- Lifts one corner of a 13 g toy quadcopter: 3.3 g of thrust in a hover, 6 g wanted at full throttle. Turns clockwise, seen from above.
- Datum: z = 0 on the floor of a round recess in the body, 3.6 mm across and 1 mm deep, with the motor shaft in its middle. The shaft comes up through a 2.2 mm hole in that floor.
- Shaft: steel, 0.8 mm, ends at z = 3.5 mm.
- Motor: 0.22 mN m at 38,000 rpm, 0.85 mN m stalled.
- In a crash the propeller may sink 0.4 mm, then it must stand on the recess floor.
- Room: tip radius up to 17.5 mm, top up to z = 9 mm.
- Hits walls, furniture and fingers. The customer changes it without tools.
- 400,000 a year.

It gets hit often, so I choose PA6, which bends before it breaks, and mould blades and hub in one piece.

The radius stays at 14 mm, well inside the room, because torque grows with diameter at equal thrust and the motor gives only 0.22 mN m. Three blades, up to 4.4 mm in chord, flatten from about 35 degrees near the hub to 15 near the tip, as the speed rises outward. They are about 0.5 mm thick so that the mould fills, with rounded edges.

The hub is 3 mm across and 6 mm high. It clears the recess by 0.3 mm all round, and its foot stands 0.4 mm above the floor. The bore is blind and 3.1 mm deep: the shaft's end sets the height, and air escapes between three flats. These lie on a 0.75 mm circle and grip the 0.8 mm shaft. About 20 N moves the propeller, and at 0.4 mm radius that friction holds 8 mN m, far above stall. A flared mouth guides the shaft in.

CAD program (CadQuery, mm):

```python
"""Propeller A. Turns clockwise, seen from above.

z = 0 at the foot of its hub, 0.4 above the recess floor. MOTOR_Z, CAP_ROOF, CAP_FLOOR, HUB_Z and HUB_TOP
are heights above the ground on which the craft stands.
"""

import math
import cadquery as cq

CAP_END_PLAY = 0.25
HUB_GAP = 0.4
CAP_FLOOR_T = 0.75
MOTOR_L = 12
MOTOR_Z = 1
SHAFT_D = 0.8
SHAFT_TOP = 16.5
CAP_ROOF = MOTOR_Z + MOTOR_L + CAP_END_PLAY
CAP_FLOOR = CAP_ROOF + CAP_FLOOR_T
HUB_Z, HUB_TOP = CAP_FLOOR + HUB_GAP, 20.4
HUB_D, HUB_H, HUB_DOME, HUB_TIP_D = 3, HUB_TOP - HUB_Z, 1.55, 1.1
DIMPLE_D, DIMPLE_DEPTH = 0.6, 0.1  # the gate's mark lies in it
HUB_BORE, HUB_GRIP_D = SHAFT_D + 0.04, SHAFT_D - 0.05  # three lands grip the shaft; on and off by hand, with about 20 N
HUB_BORE_DEPTH = MOTOR_Z + SHAFT_TOP - HUB_Z
BLADES, CAMBER = 3, 0.06
BLADE_FORM = [(0, 0.45), (0.04, 0.82), (0.13, 0.99), (0.3, 1), (0.5, 1), (0.7, 1), (0.87, 0.9), (1, 0.45)]
BLADE_ROWS = [
    (0.8, (-0.85, 3.9), (1.0, 2.55), 0.6),
    (2.2, (-1.1, 3.95), (1.6, 2.15), 0.55),
    (4.0, (-1.4, 3.9), (2.1, 1.9), 0.53),
    (6.5, (-1.6, 3.72), (2.4, 1.88), 0.52),
    (9.0, (-1.5, 3.5), (2.25, 2.1), 0.52),
    (11.3, (-1.25, 3.3), (1.8, 2.35), 0.52),
    (12.8, (-1.0, 3.16), (1.35, 2.54), 0.49),
    (13.5, (-0.78, 3.08), (1.0, 2.66), 0.46),
    (13.85, (-0.48, 3.0), (0.63, 2.75), 0.45),
    (14.0, (-0.17, 2.93), (0.3, 2.83), 0.45),
]


def blade_line(row):
    """Leading edge, crown and trailing edge of a blade section's middle line."""
    radius, lead, trail, _ = row
    a, b = cq.Vector(radius, *lead), cq.Vector(radius, *trail)
    return a, (a + b) * 0.5 + cq.Vector(0, 0, CAMBER * (b - a).Length), b


def blade_section(row):
    a, crown, b = blade_line(row)
    middle = cq.Edge.makeBezier([a, crown * 2 - (a + b) * 0.5, b])
    half = cq.Vector(0, 0, row[3] / 2 * (b - a).Length / (b.y - a.y))
    upper, lower = ([middle.positionAt(along) + half * (share * side) for along, share in BLADE_FORM] for side in (1, -1))
    steps = [math.sqrt(along) for along, _ in BLADE_FORM]
    return cq.Wire.assembleEdges([
        cq.Edge.makeSpline(upper, parameters=steps), cq.Edge.makeLine(upper[-1], lower[-1]),
        cq.Edge.makeSpline(lower, parameters=steps), cq.Edge.makeLine(lower[0], upper[0]),
    ])


def blade():
    return cq.Workplane(obj=cq.Solid.makeLoft([blade_section(row) for row in BLADE_ROWS]))


def hub():
    r, shoulder = HUB_D / 2, HUB_H - HUB_DOME
    return (
        cq.Workplane("XZ")
        .moveTo(0, 0)
        .lineTo(r - 0.04, 0)
        .lineTo(r, 1.8)
        .lineTo(r, shoulder)
        .tangentArcPoint((HUB_TIP_D / 2, HUB_H), relative=False)
        .lineTo(DIMPLE_D / 2 + DIMPLE_DEPTH, HUB_H)
        .lineTo(DIMPLE_D / 2, HUB_H - DIMPLE_DEPTH)
        .lineTo(0, HUB_H - DIMPLE_DEPTH)
        .close()
        .revolve(360, (0, 0, 0), (0, 1, 0))
    )


def hub_bore():
    """The shaft's seat: blind, with three flats and a lead-in. The shaft's end stops on its floor, and the air leaves between the flats."""
    flats = cq.Workplane("XY").polygon(3, 2 * HUB_GRIP_D).extrude(HUB_BORE_DEPTH)
    lead_in = cq.Solid.makeCone(HUB_BORE / 2 + 0.15, HUB_GRIP_D / 2 - 0.05, 0.7)
    return (
        cq.Workplane("XY")
        .circle(HUB_BORE / 2)
        .extrude(HUB_BORE_DEPTH)
        .intersect(flats)
        .union(cq.Workplane(obj=lead_in))
    )


propeller = hub()
for i in range(BLADES):
    propeller = propeller.union(blade().rotate((0, 0, 0), (0, 0, 1), i * 360 / BLADES))

result = propeller.cut(hub_bore())
```
